This part turns a robot's forearm. A driven steel sleeve ends inside the forearm's case, and the part passes its torque on to the case. Heights are taken from the case's floor, angles from the line toward the wrist.

- Sleeve: a hexagon 60.04 mm across flats and 68 mm over its corners, from 2 mm above the floor up to a 70 mm collar at 24.5 mm.
- The floor is 14 mm of aluminium. It has six holes for M8 screws on a 94 mm circle, at 30°, 90° and so on, 9 mm wide and countersunk to 18 mm on the sleeve's side. The screws reach through it into the elbow's tube.
- Torque: 790 N m rated, 1,200 N m when a clutch slips, in both directions and without play.
- A flat cable, 3 x 8 mm, comes up through a 14 mm hole in the floor, 48 mm from the axis at 0°. It must not be pinched.
- The case leaves a radius of 62 mm.
- Greased and closed in. Five a year.

A thick ring with a hexagonal bore joins the two with nothing in between. I turn it from quenched and tempered C45, broach the bore to 60 mm so that the sleeve presses in with 0.04 mm, and blacken it.

It is 112 mm across and 14 mm thick. The sleeve starts 2 mm up, so 12 mm of the hexagon are in use, and the collar stays well clear. The screw holes lie over the hexagon's flats, where 12.5 mm of steel remain between bore and hole; over the corners it would be 8 mm.

When the clutch slips, 1,200 / (0.047 × 6) = 4,260 N must pass at each screw. The screws can't take that in shear: they have 0.5 mm of room all round in their 9 mm holes and stand free in the floor's countersinks, so the plate would shift and bend them. Friction is too weak as well. At 0.12, six screws of class 8.8 with 17 kN each hold 6 × 17,000 × 0.12 × 0.047 = 575 N m, and class 12.9 with 29 kN each holds 980 N m.

So two hardened dowels 10 x 28 mm carry the torque, without play. They sit on the 94 mm circle at 120° and 300°, midway between screws and 10 mm clear of the countersinks. Their holes are reamed through plate and floor together, once the plate is screwed on true to the elbow's axis; I ask the case's designer for the two 10 mm holes in the floor. The elbow's tube behind it keeps the dowels from dropping through. Each dowel takes 1,200 / 0.094 = 12,800 N, which presses on the floor's 14 mm of aluminium with 91 MPa.

For the cable I mill a slot 16 mm wide from the rim inward, between two screws. It is open outward, so the cable can be laid in sideways with its end already wired.

The slot ends over a corner of the hexagon and leaves 5.4 mm there, the weakest section of the ring. Outside each screw hole the wall is only 4.5 mm, but there the 12.5 mm on the inner side share the pull. At each dowel it is 4 mm outside and 7.4 mm inside, together still twice the wall at the slot. Each flat bears on half its width, 16 mm, so a slipping clutch spreads the ring with up to 1,200 / (4 × 0.016) = 18,800 N. That pulls this wall of 5.4 x 14 mm with about 250 MPa. Normalised C45 of this size yields at about 275 MPa, which is too near; quenched and tempered it stands about 370 MPa.

The model, in OpenSCAD:

```openscad
// Elbow drive plate. z runs along the elbow's axis from the arm's middle, so the case's floor is at z = 89; +x points to the wrist.

$fn = 96;

eps = 0.01;

CLEARANCE_8 = 9;
PRESS = 0.02;
LEAD_IN = 0.5;
SLEEVE_HEX = 60;
FORK_FLOOR = 89;
BARREL_SCREWS = [for (k = [0:5]) 30 + 60 * k];
DRIVE_DOWELS = [120, 300];  // they carry the torque; reamed together with the case's floor
FORK_CABLE_WAY = [48, 0];

PLATE_DIAMETER = 112;
PLATE_THICKNESS = 14;
BOLT_CIRCLE = 94;

module ring_of(diameter, angles) {
    for (angle = angles)
        rotate(angle) translate([diameter / 2, 0]) children();
}

module slot(u0, u1, radius) {
    hull()
        for (u = [u0, u1])
            translate([u, 0]) circle(radius);
}

module polygon_across_flats(sides, across_flats) {
    circle(d = across_flats / cos(180 / sides), $fn = sides);
}

module drive_plate() {
    r = PLATE_DIAMETER / 2;
    h = PLATE_THICKNESS;
    translate([0, 0, FORK_FLOOR])
        rotate_extrude($fn = 240)
            polygon([
                [0, 0], [r - LEAD_IN, 0], [r, LEAD_IN],
                [r, h - LEAD_IN], [r - LEAD_IN, h], [0, h]
            ]);
}

module elbow_drive_plate() {
    difference() {
        drive_plate();
        translate([0, 0, FORK_FLOOR - eps])
            linear_extrude(PLATE_THICKNESS + 2 * eps) {
                polygon_across_flats(6, SLEEVE_HEX);
                slot(FORK_CABLE_WAY[0], 70, 8);
                ring_of(BOLT_CIRCLE, BARREL_SCREWS) circle(d = CLEARANCE_8);
                ring_of(BOLT_CIRCLE, DRIVE_DOWELS) circle(d = 10 - PRESS);
            }
    }
}

elbow_drive_plate();
```
